- Closes the open side of a camera head's drive case. Ten a year.
- Datum: the drive's output axis, seen in the case's own x and y.
- The case's rim has corners at (−118, −70), (21, −70), (82, −34), (46, 76) and (−118, 74), rounded 4, 20, 14, 10 and 4 mm. It has M3 threads at (−111, −63), (18, −65), (41, 70) and (−111, 68).
- An angle sensor with a flange 47 mm long sits on the axis, 20 mm behind the rim. It must be changed without taking this part off.
- A loose round cover, 102 mm across with a 6.6 mm hole through its middle, is available for that. Its two M3 screws stand 40 mm from the axis, opposite each other.
- No load but handling; dust and splashes.

A flat sheet is enough, since the case brings its own stiff rim. I cut it by laser from 3 mm 6061 and paint it white. Folded edges would add stiffness that nothing here needs.

The outline follows the rim, so no lip catches cables as the head moves. Four 3.4 mm holes match the case's threads.

On the output axis I cut a 60 mm opening. The sensor's 47 mm flange passes through it with room for a screwdriver, and the 102 mm cover overlaps it by 21 mm all round. Left open, the cover's own 6.6 mm hole lets dust and splashes in on the sensor, so I close it with an M6 × 12 button-head screw and a lock nut. They are fitted before the cover goes on, and come off with it at a sensor change. The screw reaches 9 mm in behind the cover, and the sensor lies 23 mm behind it.

The cover's two screws set the thickness. They go into M3 threads tapped directly in the lid, and 3 mm gives six turns. A 2 mm sheet would give four, and would need press nuts for screws that come out at every sensor change. The threads lie 10 mm outside the opening's edge, on sound metal.

The part in CadQuery (millimetres):

```python
"""Head lid."""

import math
import cadquery as cq

T3 = 3.04
M3, M3_CLEAR = 3, 3.4
HEAD_DROP = 118
CASE_H = 87


def polar(r, angle, centre=(0, 0)):
    return centre[0] + r * math.cos(math.radians(angle)), centre[1] + r * math.sin(math.radians(angle))


DISC_BOLTS = [polar(40, a) for a in (70, 250)]
HEAD_CASE = [(-HEAD_DROP, -70, 4), (21, -70, 20), (82, -34, 14), (46, 76, 10), (-HEAD_DROP, 74, 4)]
HEAD_LID_BOLTS = [(-111, -63), (18, -65), (41, 70), (-111, 68)]
HEAD_DISC = cq.Plane(origin=(0, 0, -CASE_H - T3), xDir=(1, 0, 0), normal=(0, 0, -1))  # the round cover's place; an M6 x 12 button screw and a lock nut close the cover's own hole

lid = (
    cq.Workplane("XY", origin=(0, 0, -CASE_H - T3))
    .polyline([(x, y) for x, y, _ in HEAD_CASE])
    .close()
    .extrude(T3)
)
for x, y, r in HEAD_CASE:
    corner = cq.selectors.NearestToPointSelector((x, y, -CASE_H - T3 / 2))
    lid = lid.edges("|Z").edges(corner).fillet(r)

lid = (
    lid.faces(">Z")
    .workplane(origin=(0, 0, -CASE_H))
    .hole(60)
    .pushPoints(HEAD_LID_BOLTS)
    .hole(M3_CLEAR)
)
lid = lid.cut(cq.Workplane(HEAD_DISC).pushPoints(DISC_BOLTS).circle(M3 / 2).extrude(-T3))

result = lid
```
